The terminal room of a field instrument needs a lid that an electrician opens on site. Take the housing's rim as z = 0, outward positive.

The rim is 78 mm across. Inside lies a smooth seal seat, 72.5 mm in diameter and 4 deep, followed by an M72 x 1.5 thread that ends 14 mm down. An O-ring 69 x 2 is to seal on the seat. When shut, the lid is locked by an M5 screw whose 8.5 mm head, 43.3 mm from the axis, is backed out against its edge.

Bent wires need at least 8 mm of room beyond the rim, over a circle of 55 mm.

Expect hosing (IP65), knocks, air from -10 to 50 °C, and gloved hands or a bar as the only tools. We make 3,000 a year.

A drafted cup in die-cast A380 suits the number: only the thread, shoulder and seal groove are turned, then it is powder coated.

The room inside reaches z = 10.5, with 2° of draft so that the core draws, and is over 58 mm wide at its rounded end. The end wall is 4.5 thick against knocks, which puts the face at 15.

Below the shoulder, a groove 3.2 wide and 69.3 at its floor leaves 1.6 mm for the 2 mm cord: 20% squeeze. The thread runs on to 13.5 and engages for over five turns. The shoulder stops the lid, so the squeeze does not depend on the hand. The rim, 80.6 across, gives the lock screw's head an edge to press on.

Six grips stand 5 mm high round the face. The 9 mm gaps between them take a bar.

CAD program (CadQuery, mm):

```python
"""Rear cover."""

from math import radians, tan
import cadquery as cq

DRAFT, CORE_DRAFT = 1, 1.5
COVER_THREAD = 72
COVER_R = 40.3
CROWN_R = 35.5
GRIP_R = (29.5, 35)
GRIP_H = 5
GRIP_GAP = 9
GRIPS = 6
REAR_COVER = (8, 13, 15)
FACE_T = 4.5
SKIRT_L, SKIRT_BORE, GROOVE_D, GROOVE_W = 13.5, 64.5, 69.3, 3.2


def slope(angle):
    return tan(radians(angle))


def section(*points):
    """A half section (radius, z), to revolve about z."""
    return cq.Workplane("XZ").polyline(points).close()


def cover_outside(heights):
    """Rim, bevel and six grips, between which a bar fits."""
    rim, bevel, face = heights
    cover = section(
        (0, 0),
        (COVER_R, 0),
        (COVER_R - rim * slope(DRAFT), rim),
        (CROWN_R + (face - bevel) * slope(CORE_DRAFT), bevel),
        (CROWN_R, face),
        (0, face),
    ).revolve(360, (0, 0, 0), (0, 1, 0))

    sketch = cq.Sketch().circle(GRIP_R[1]).circle(GRIP_R[0], mode="s")
    for i in range(GRIPS // 2):
        sketch = sketch.rect(3 * GRIP_R[1], GRIP_GAP, angle=i * 360 / GRIPS, mode="s")
    sketch = sketch.vertices().fillet(1.5).reset()

    grips = (
        cq.Workplane("XY", origin=(0, 0, face))
        .placeSketch(sketch)
        .extrude(GRIP_H, taper=5)
    )
    return cover.union(grips).faces(">Z").edges().fillet(0.8)


def cover_skirt():
    """Thread and O-ring groove below the shoulder."""
    r = COVER_THREAD / 2
    return section(
        (0, 0),
        (0, -SKIRT_L),
        (r - 1, -SKIRT_L),
        (r, 1 - SKIRT_L),
        (r, -GROOVE_W),
        (GROOVE_D / 2, -GROOVE_W),
        (GROOVE_D / 2, 0),
    ).revolve(360, (0, 0, 0), (0, 1, 0))


def rear_cover_room():
    return (
        cq.Workplane("XY", origin=(0, 0, -SKIRT_L))
        .circle(SKIRT_BORE / 2)
        .extrude(SKIRT_L + REAR_COVER[2] - FACE_T, taper=2)
        .faces(">Z")
        .edges()
        .fillet(2)
    )


outside, room = cover_outside(REAR_COVER), rear_cover_room()
result = outside.union(cover_skirt()).cut(room)
```
